Design the lower outer skin for the front and sides of a robotic lawn mower. Millimetres from the ground under the drive axle: x across, y rearward, z up.
1. It stands on four arms of the chassis, tops at z 150, at (±166, −360) and (±172, −128), with 4.2 mm screws from below.
2. The upper cover sits on it along a plane at z 211 for y 0, rising 8.5° rearward. On that plane, with y measured along its slope from the line at z 211, the cover's rim is 366 wide at y −449 and 394 at y 75, with 46 mm front corners. Its screws come up through this part, placed on the plane likewise, at (±120, −430), (±160, −290) and (±172.5, −100).
3. It goes on from above, past a lid 302 wide and the camera that stands on it, 114 wide and reaching forward to y −429.
4. Clear the 200 mm wheels, axis at y 0, z 100.
5. Clear the bumper, below z 92.5 and ahead of y −403 when pushed in.
6. A charging funnel, 91 × 43, passes the nose at z 118.
7. Ground clearance 40 or more; sun, rain, knocks.

Sun and knocks point to ASA, and a large shell with flanges and bosses to injection moulding. The wall is 3 mm. The lower edge stands at z 46.

The sides spread slightly toward the bottom, so the shell leaves its core without slides. The funnel's opening in the nose needs none either, because it runs down through the edge at z 94.

That opening leaves 1 mm over the funnel and more beside it. The skirt's own screws have 0.3 mm of play and the moulding tolerances come on top, so with 0.2 mm the two would foul. Closed below, even 0.2 mm under the funnel would leave a strip only 2.3 to 3 mm high and 3 mm thick over some 60 mm, which yields under a push of about 20 N. So the opening has no lower edge, and each side leans 3° outward on the way down, which lets the mould's halves shape it. Between the funnel and the bumper 4 mm stay open.

An inward flange lies on the sloping plane and carries the cover. A low lip on it stands inside the cover's rim and locates it. The flange's inner edge leaves the lid and its camera free to pass.

Four bosses reach down to the arms. The rear pair is 42 mm long, so it is cored from above to keep the plastic thin.

The wheel arch stays about 5 mm from the tyre at its closest. Its lower edge and the edge behind the bumper lean 3°, because the mould's halves shut on each other there. Cross walls close the gap behind the bumper's ends, and upright ribs stiffen the long sides.

The part in build123d (millimetres):

```python
"""Skirt."""

import functools
import math
from build123d import *

WALL = 3  # mouldings
DRAFT = 1
FINE_DRAFT = 0.6  # ribs, bosses and bores
SHUT_OFF = 3  # the lean of an edge along which the mould's halves shut on each other
CORNER_R, FINE_CORNER_R = WALL / 2, 1  # inside corners between walls, and in the small mouldings
SIDES = (1, -1)
HOUSING_SCREW = (4.2, 16, 3.35, 9, 4.8)
SEAM_Z, SEAM_TILT = 211, 8.5
SEAM = Location((0, 0, SEAM_Z), (SEAM_TILT, 0, 0))
SEAM_FRONT, SEAM_REAR, SEAM_R = -449, 75, 46
SEAM_HALF = (183, 197)  # half width at the nose and at the rear
COVER_SCREWS = ((120, -430), (160, -290), (172.5, -100), (171, 59))  # x and y on the seam plane; the last pair is not in this part
SKIRT_Z, SKIRT_FRONT, SKIRT_R, SKIRT_END = 46, -461, 52, -20
SKIRT_HALF = (194, 205)  # at the nose and at SKIRT_END
SKIRT_CREASE = Location((0, 0, 133.5), (2, 0, 0))
SKIRT_LEAN = (3, 1.2)  # how far the crease lies inside the lower edge, at the nose and at the sides
NOTCH_Y, NOTCH_Z = -388.5, 94  # its upper rear corner; the edge under it leans by SHUT_OFF
ARCH = ((-108, 90), (-87, 162), (-49, 208))  # the wheel arch in side view; the edge under it leans by SHUT_OFF
SKIRT_OPENING = ((88, -436, 4), (100, -421, 6), (154, -421, 20), (152, -280, 0), (166, -20, 0))  # inner edge of its flange
SKIRT_SCREWS = ((166, -360), (172, -128))
MOUTH_Z = 118
MOUTH = ((-463, 96, 45, 14), (-434, 70, 32, 10), (-412, 68, 31, 10))
MOUTH_GAP = 1  # round the funnel, for the play of the screws and the moulding tolerances
RIM_Z = 150


def lean(height, angle=DRAFT):
    return abs(height) * math.tan(math.radians(angle))


def both(points):
    """Each place, and its twin on the other side."""
    return [(side * x, *rest) for x, *rest in points for side in SIDES]


def around(half):
    """A closed outline from its right half."""
    return [*half, *((-x, *rest) for x, *rest in reversed(half))]


def outline(corners, z=0.0, inset=0.0):
    """A closed wire through corners (x, y, radius), counter-clockwise, moved inward by inset."""
    points, runs = [Vector(c[0], c[1], z) for c in corners], []
    for k, corner in enumerate(corners):
        a, b = (points[k] - points[k - 1]).normalized(), (points[(k + 1) % len(points)] - points[k]).normalized()
        turn = math.atan2(a.cross(b).Z, a.dot(b))
        inward = Vector(0, 0, 1).cross(a + b).normalized()
        tip = points[k] + inward * (inset / math.cos(turn / 2))
        radius = max(corner[2] - inset * math.copysign(1, turn), 0.3) if len(corner) > 2 and corner[2] else 0
        reach, bulge = radius * math.tan(abs(turn) / 2), math.copysign(radius / math.cos(turn / 2) - radius, turn)
        runs.append((tip - a * reach, tip + inward * bulge, tip + b * reach) if radius else (tip,))
    edges = []
    for run, following in zip(runs, runs[1:] + runs[:1]):
        if len(run) > 1:
            edges.append(Edge.make_three_point_arc(*run))
        edges.append(Edge.make_line(run[-1], following[0]))
    return Wire(edges)


def oblong(w, l, r=0, x=0, y=0):
    """Corners of a rectangle about (x, y)."""
    return around([(w / 2, y - l / 2, r), (w / 2, y + l / 2, r)]) if not x else [(x + a, b, c) for a, b, c in oblong(w, l, r, 0, y)]


def drafted(corners, root, tip, inset=0.0, angle=DRAFT):
    """A prism that has this outline at its root and narrows toward its tip."""
    return Solid.make_loft([outline(corners, root, inset), outline(corners, tip, inset + math.copysign(lean(tip - root, angle), angle))], ruled=True)


def peg(at, root, tip, d, angle=FINE_DRAFT):
    """A round boss or core pin: d across at its tip, wider at its root."""
    plane = Plane((at[0], at[1], root), x_dir=(1, 0, 0), z_dir=(0, 0, math.copysign(1, tip - root)))
    return Solid.make_cone(d / 2 + lean(tip - root, angle), d / 2, abs(tip - root), plane) if angle else Solid.make_cylinder(d / 2, abs(tip - root), plane)


def pin(at, z0, z1, d):
    return peg(at, z0, z1, d, 0)


def pilot(at, mouth, bottom, screw):
    """The cored hole for a thread-forming screw: the pilot size at its mouth, with half a degree of draft."""
    return peg(at, mouth, bottom, screw[2] - 2 * lean(bottom - mouth, 0.55), 0.55)


def rib(a, b, root, tip, t=1.6, angle=FINE_DRAFT):
    """A drafted rib from a to b, t thick at its tip."""
    length, way = math.dist(a, b), math.degrees(math.atan2(b[1] - a[1], b[0] - a[0]))
    return Location(((a[0] + b[0]) / 2, (a[1] + b[1]) / 2, 0), (0, 0, way)) * drafted(oblong(length, t), tip, root, angle=-angle)


NOSE = Plane.XZ  # x across, y up, z forward
FLANK = Plane.YZ  # x to the rear, y up, z to the left wheel


def seam_half(y):
    return SEAM_HALF[0] + (SEAM_HALF[1] - SEAM_HALF[0]) * (y - SEAM_FRONT) / (SEAM_REAR - SEAM_FRONT)


def seam_corners(rear):
    return around([(SEAM_HALF[0], SEAM_FRONT, SEAM_R), (seam_half(rear), rear, 0)])


@functools.cache
def skirt_form(wall=0.0, top=0.0):
    """The skirt's outer body, or the room inside it up to top under the seam."""
    lower = around([(SKIRT_HALF[0], SKIRT_FRONT, SKIRT_R), (SKIRT_HALF[1], SKIRT_END + wall * 2, 0)])
    crease = around([(SKIRT_HALF[0] - SKIRT_LEAN[1], SKIRT_FRONT + SKIRT_LEAN[0], SKIRT_R), (SKIRT_HALF[1] - SKIRT_LEAN[1], SKIRT_END + wall * 2, 0)])
    seam = seam_corners(SKIRT_END + wall * 2)
    return Solid.make_loft([outline(lower, SKIRT_Z - bool(wall), wall), SKIRT_CREASE * outline(crease, 0, wall), SEAM * outline(seam, -top, wall * 0.7)],
        ruled=True)


def skirt_room():
    """What the skirt leaves free, with its corners rounded; two cross walls close the gap behind the bumper's ends."""
    room = skirt_form(WALL, WALL)
    room = room.fillet(CORNER_R, room.faces().sort_by(Axis.Z)[-1].edges().sort_by(Axis.Y)[:-1])
    walls = [rib((side * 158, NOTCH_Y + 4.5), (side * 215, NOTCH_Y + 4.5), seam_z(NOTCH_Y) - 1, SKIRT_Z + 1, 1) for side in SIDES]
    hollow = room.cut(*walls).solid()
    return hollow.fillet(FINE_CORNER_R, new_edges(room, *walls, combined=hollow))


def arch_cut():
    (y, z), low = ARCH[0], SKIRT_Z - 1
    foot = (y - lean(z - low, SHUT_OFF), low)
    with BuildPart() as cut:
        with BuildSketch(FLANK):
            with BuildLine():
                Line(foot, ARCH[0])
                ThreePointArc(*ARCH)
                Polyline(ARCH[-1], (ARCH[-1][0], 230), (60, 230), (60, low), foot)
            make_face()
        extrude(amount=230, both=True)
    return cut.part


def notch_cut():
    """The room that the bumper takes out of the skirt."""
    return FLANK * drafted([(-490, 20), (NOTCH_Y + lean(NOTCH_Z - 20, SHUT_OFF), 20), (NOTCH_Y, NOTCH_Z, 4), (-490, NOTCH_Z)], -230, 230, angle=0)


def mouth_cut():
    """The room for the funnel of the charging socket; it runs down through the edge over the bumper, and its sides lean by SHUT_OFF."""
    low, rings = NOTCH_Z - 1, []
    for y, w, h, r in MOUTH:
        half, top = w / 2 + MOUTH_GAP, MOUTH_Z + h / 2 + MOUTH_GAP
        rings.append(NOSE * outline(around([(half + lean(top - low, SHUT_OFF), low, 0), (half, top, r + MOUTH_GAP)]), -y))
    return Solid.make_loft(rings, ruled=True)


def seam_z(y):
    return SEAM_Z + y * math.tan(math.radians(SEAM_TILT))


def skirt_opening():
    return SEAM * drafted(around(SKIRT_OPENING), -WALL - 1, 5, angle=-SEAM_TILT - 2)


with BuildPart() as skirt:
    add(skirt_form())
    add(SEAM * (drafted(seam_corners(-70), -1, 2.5, 5.2, SEAM_TILT + 1.5) - drafted(seam_corners(-50), -2, 3, 7.6, -DRAFT)))  # the lip inside the cover's rim
    add(skirt_room(), mode=Mode.SUBTRACT)
    add(skirt_opening(), mode=Mode.SUBTRACT)
    # Bosses that stand on the tub's arms, and ribs down the long walls
    add([peg(at, seam_z(at[1]) - 1, RIM_Z, HOUSING_SCREW[3]) for at in both(SKIRT_SCREWS)])
    add([peg(at, seam_z(at[1]) - 1.5, RIM_Z + 16, HOUSING_SCREW[3]) for at in both(SKIRT_SCREWS[:1])])
    ribs = [rib((x, y), (math.copysign(215, x), y), seam_z(y) - 1.5, RIM_Z + 2, 1.4) for x, y in both(SKIRT_SCREWS[1:])]
    ribs += [rib((x, y), (math.copysign(215, x), y), seam_z(y) - 1.5, SKIRT_Z + 30, 1) for x, y in both([(186, -320), (189, -240), (192, -170)])]
    add([r & skirt_form(WALL / 2, WALL / 2) for r in ribs])
    add([pilot(at, RIM_Z, RIM_Z + 14, HOUSING_SCREW) for at in both(SKIRT_SCREWS)], mode=Mode.SUBTRACT)
    add([peg(at, seam_z(at[1]) + 2, RIM_Z + 17, 5) for at in both(SKIRT_SCREWS[1:])], mode=Mode.SUBTRACT)  # the long bosses are cored from above
    for at in both(COVER_SCREWS[:3]):
        middle = SEAM * Location((*at, -WALL / 2))
        add(pin((middle.position.X, middle.position.Y), middle.position.Z - 3, middle.position.Z + 3, HOUSING_SCREW[4] + 0.2), mode=Mode.SUBTRACT)
    add([arch_cut(), notch_cut(), mouth_cut()], mode=Mode.SUBTRACT)

result = skirt.part
```
